- Two of these, face to face, form the core of a flyback transformer inside a meter.
- Electrical duty: 1.5 W at 66 kHz, a primary of 150 turns, and about 2.9 mH.
- Datum: the plane where the halves meet, on the coil's axis, mm.
- Bobbin: square bore, 4.9 narrowing to 4.7; flanges 11.2 square; 11.6 high in all, centred on the datum plane.
- Windings: 10.3 square outside.
- The circuit board lies 8.6 from the datum plane, square to the axis. The bobbin's feet stand on it, their inner faces 3.45 either side of the centre.
- The halves are glued together and to the bobbin.
- 80,000 a year.

At 66 kHz the core must be ferrite, and manganese-zinc is the usual grade. It is pressed along its depth, so one E outline runs straight through, then fired. Only the leg ends need grinding.

A middle leg of 4.5 x 4.5 mm enters the bore at its narrow end with 0.1 mm a side. Outer legs and back are 2.2 mm thick, about half the middle leg, because the flux divides there. The window is 11.6 mm across and 5.9 mm deep, which clears the flanges by 0.2 mm a side and the pair's height by 0.2 mm. At 8.1 mm high, the half stays 0.5 mm off the board.

The inductance sets the gap: 150² x 1.26e-6 x 20.25e-6/0.0002 = 2.9 mH, so 0.2 mm. I grind 0.1 mm off each middle leg, which keeps both halves alike. 1.5 W at 66 kHz needs a peak of about 0.13 A, or 0.12 T, well below saturation.

The part in OpenSCAD (millimetres):

```openscad
// Ferrite half.

$fn = 96;

PLAY = 0.2;
E_W = 16;
E_H = 8.1;
E_T = 4.5;
E_WINDOW = 11.6;
E_SLOT = 5.9;
E_GAP = 0.2;

module rounded_rectangle(w, h, r) {
    offset(r = r)
        square([w - 2 * r, h - 2 * r], center = true);
}

module ferrite() {
    linear_extrude(height = E_T, center = true)
        difference() {
            translate([-E_W / 2, 0])
                square([E_W, E_H]);
            for (side = [-1, 1])
                translate([side * (E_WINDOW + E_T) / 4, 0])
                    rounded_rectangle((E_WINDOW - E_T) / 2, 2 * E_SLOT, PLAY);
            square([E_WINDOW, E_GAP], center = true);
        }
}

ferrite();
```
